The servo's horn sits on this part, which is the last gear of the train. Heights are from the gear's underside.
- Driven by a 10-tooth pinion, module 0.3, 20°, shifted outward by 0.5 module, 6.0 mm away, from -0.25 to 2.6 mm; ratio 3:1.
- Ball bearing 5 x 8 x 2 mm, inner ring 6 mm outside, lower face at 4.1 mm, fitted from above.
- Below, a 1.485 mm shaft ends at 3.75 mm. Its last 1.8 mm has a flat 0.5 mm from the axis. It carries up to 75 N sideways and must turn with the gear.
- Horn: 20-tooth, 4.8 mm spline, up to 10.4 mm, M2 screw. Around it the cover reaches 6.7 mm.
- A groove in the cover, 2 mm wide on a 4 mm radius, from 2.7 to 4.2 mm, ends the travel 95° either side of the middle. At mid travel the shaft's flat faces the groove's middle.
- Stall 0.44 N m; 44 N sideways and a 45 N push on the horn.
- 50,000 a year.

Gear, stop, journal and spline all carry the 0.44 N m, so I make them one piece. Turning and cutting it would take many steps. Steel moulding forms the teeth, lug and spline together, and case-hardening follows.

The wheel has 30 teeth and is 2.5 mm wide. A hollow 1.7 mm deep in its underside evens out the wall thickness. The 5.8 mm collar is smaller than the bearing's inner ring, so it cannot rub on the outer one. The journal is ground to 5.005 mm for a light press, and the 4.8 mm spline lets the bearing slide over it.

The socket is round for 2.4 mm, at 1.49 mm, to take the side load. Beyond that it is D-shaped and slightly tight, to turn the shaft without play. Its floor takes the push. The M2 hole comes from the other end and leaves about 1.4 mm of solid steel between them. The lug is 2 mm wide and reaches 4.9 mm out, 0.1 mm short of the groove's wall.

The model, in FreeCAD:

```python
"""Output gear."""

import FreeCAD as App
import Part
from FreeCAD import Vector
from math import acos, cos, pi, radians, sin, tan

SPLINE_TOP = 32.4
DRAFT = 1.0
STAGE_2_Z = 19.15
MODULE, WHEEL, OUTPUT_Z, WIDTH, BACKLASH = 0.3, 30, 22.0, 2.5, 0.02
PRESSURE_ANGLE, SHIFT, ADDENDUM, DEDENDUM = 20.0, 0.5, 0.95, 1.25
BUSH_BORE = 1.5
BUSH_PLAY = 0.015
SHAFT_D = BUSH_BORE - BUSH_PLAY
SMALL_LEAD_IN = 0.1
SPLINE_D, SPLINE_ROOT_D, SPLINE_TEETH, SPLINE_LAND = 4.8, 4.35, 20, 0.1
HORN_SCREW_D, HORN_SCREW_PITCH, HORN_THREAD, HORN_DRILL_DEPTH = 2.0, 0.4, 4.0, 5.0
LUG_R = 4.0
LUG_WIDTH = 2.0
LUG_TIP_R = 4.9
LUG_TOP = 26.0
HUB_D, RIM_D, HOLLOW_DEPTH = 3.2, 6.4, 1.7  # the hollow under the output gear
BEARING_BORE = 5.0
BEARING_Z = 26.1
COLLAR_D = 5.8
JOURNAL_TOP = 28.4
JOURNAL_GRIP = 0.005
JOURNAL_D = BEARING_BORE + JOURNAL_GRIP
SHAFT_LENGTH = 13.6
FLAT_X = 0.5
SHAFT_COLLAR = 0.4
SHAFT_Z = STAGE_2_Z - SHAFT_COLLAR / 2
SOCKET_DEPTH = SHAFT_Z + SHAFT_LENGTH / 2 - OUTPUT_Z
SOCKET_D, SOCKET_ROUND, KEY_GRIP = 1.49, 2.4, 0.012  # the output gear's socket is round at its mouth, and D-shaped and tight beyond
ORIGIN, X_AXIS, Z_AXIS = Vector(0, 0, 0), Vector(1, 0, 0), Vector(0, 0, 1)


def lean(height, angle):
    return height * tan(radians(angle))


def polar(r, angle, z=0.0):
    return Vector(r * cos(angle), r * sin(angle), z)


def drilled(d, depth, lead_in=0.0):
    """A blind hole with its lead-in and drill point, from the origin along +Z."""
    mouth = [(d / 2 + lead_in, 0), (d / 2, lead_in)] if lead_in else [(d / 2, 0)]
    profile = [(0, 0), *mouth, (d / 2, depth), (0, depth + lean(d / 2, 20)), (0, 0)]
    wire = Part.makePolygon([Vector(x, 0, z) for x, z in profile])
    return Part.Face(wire).revolve(ORIGIN, Z_AXIS, 360)


def spline(points):
    curve = Part.BSplineCurve()
    curve.interpolate(points)
    return curve.toShape()


def gear_outline(module, teeth, shift, backlash=0.0):
    """Involute teeth with round roots, one of them on +X."""
    alpha, step = radians(PRESSURE_ANGLE), 2 * pi / teeth
    pitch_r = module * teeth / 2
    base_r, tip_r, root_r = pitch_r * cos(alpha), pitch_r + module * (shift + ADDENDUM), pitch_r + module * (shift - DEDENDUM)
    foot_r = max(base_r, root_r + 0.2 * module)
    thickness = module * (pi / 2 + 2 * shift * tan(alpha)) - backlash
    radii = [foot_r + (tip_r - foot_r) * (k / 4) ** 1.5 for k in range(5)]
    rolls = [acos(base_r / r) for r in radii]
    flank = [(r, thickness / (2 * pitch_r) + tan(alpha) - alpha - tan(roll) + roll) for r, roll in zip(radii, rolls)]
    edges = []
    for middle in (k * step for k in range(teeth)):
        rise = [polar(r, middle - half) for r, half in flank]
        fall = [polar(r, middle + half) for r, half in reversed(flank)]
        edges += [
            spline(rise),
            Part.Arc(rise[-1], polar(tip_r, middle), fall[0]).toShape(),
            spline(fall),
            Part.Arc(fall[-1], polar(root_r, middle + step / 2), polar(foot_r, middle + step - flank[0][1])).toShape(),
        ]
    return Part.Face(Part.Wire(edges))


def shaft_key(grip, depth):
    """The D-shaped hole for an end of the sensor shaft, tight by grip."""
    r = (SHAFT_D - grip) / 2
    beyond_flat = Part.makeBox(2 * r, 4 * r, depth, Vector(FLAT_X - grip / 2, -2 * r, 0))
    return Part.makeCylinder(r, depth).cut(beyond_flat)


def stop_lug(bottom, top):
    """A bar from the axis out along +X, with a round end cut to the tip radius."""
    r = LUG_WIDTH / 2
    a, b = Vector(0, -r, bottom), Vector(LUG_R, -r, bottom)
    c, d = Vector(LUG_R, r, bottom), Vector(0, r, bottom)
    outline = Part.Wire([
        Part.LineSegment(a, b).toShape(),
        Part.Arc(b, Vector(LUG_R + r, 0, bottom), c).toShape(),
        Part.LineSegment(c, d).toShape(),
        Part.LineSegment(d, a).toShape(),
    ])
    bar = Part.Face(outline).extrude(Vector(0, 0, top - bottom))
    # Turned to keep the seam off the tip
    limit = Part.makeCylinder(LUG_TIP_R, top - bottom, Vector(0, 0, bottom))
    limit.rotate(ORIGIN, Z_AXIS, 180)
    return bar.common(limit)


def output_blank():
    """Gear, stop lug, collar, journal and spline in one."""
    lug, collar, journal, top = (z - OUTPUT_Z for z in (LUG_TOP, BEARING_Z, JOURNAL_TOP, SPLINE_TOP))
    step, land = 2 * pi / SPLINE_TEETH, SPLINE_LAND / SPLINE_D
    tooth = [(SPLINE_D / 2, -land), (SPLINE_D / 2, land), (SPLINE_ROOT_D / 2, step / 2 - land), (SPLINE_ROOT_D / 2, step / 2 + land)]
    gear = gear_outline(MODULE, WHEEL, -SHIFT, BACKLASH).extrude(Vector(0, 0, WIDTH))
    gear = gear.fuse(Part.makeCylinder(COLLAR_D / 2, collar))
    seat = Part.makeCylinder(JOURNAL_D / 2, journal)
    seat = seat.makeChamfer(SMALL_LEAD_IN, [e for e in seat.Edges if e.CenterOfMass.z > journal - 0.01])
    gear = gear.fuse(seat).removeSplitter()
    # A hollow between hub and rim evens the walls
    narrowing = lean(HOLLOW_DEPTH, DRAFT)
    hollow = Part.makeCone(RIM_D / 2, RIM_D / 2 - narrowing, HOLLOW_DEPTH)
    hollow = hollow.cut(Part.makeCone(HUB_D / 2, HUB_D / 2 + narrowing, HOLLOW_DEPTH))
    gear = gear.cut(hollow)
    # The stop lug stands over the teeth that never mesh. Its flanks match the groove's ends, its tip clears the groove's wall
    gear = gear.fuse(stop_lug(WIDTH, lug))
    points = [polar(r, k * step + angle, journal) for k in range(SPLINE_TEETH) for r, angle in tooth]
    teeth = Part.Face(Part.makePolygon(points + points[:1])).extrude(Vector(0, 0, top - journal))
    return gear.fuse(teeth).removeSplitter()


gear = output_blank()
# Socket of the sensor shaft: the round mouth takes the side load, the D turns the shaft, the floor takes a push
gear = gear.cut(drilled(SOCKET_D, SOCKET_ROUND, SMALL_LEAD_IN))
gear = gear.cut(shaft_key(KEY_GRIP, SOCKET_DEPTH))

top = SPLINE_TOP - OUTPUT_Z
gear = gear.cut(Part.makeCylinder(HORN_SCREW_D / 2, HORN_THREAD, Vector(0, 0, top - HORN_THREAD)))
gear = gear.cut(Part.makeCone(HORN_SCREW_D / 2, HORN_SCREW_D / 2 + SMALL_LEAD_IN, SMALL_LEAD_IN, Vector(0, 0, top - SMALL_LEAD_IN)))
pilot = drilled(HORN_SCREW_D - HORN_SCREW_PITCH, HORN_DRILL_DEPTH)
pilot.rotate(ORIGIN, X_AXIS, 180)
pilot.translate(Vector(0, 0, top))
gear = gear.cut(pilot)

result = gear
Part.show(result)
```
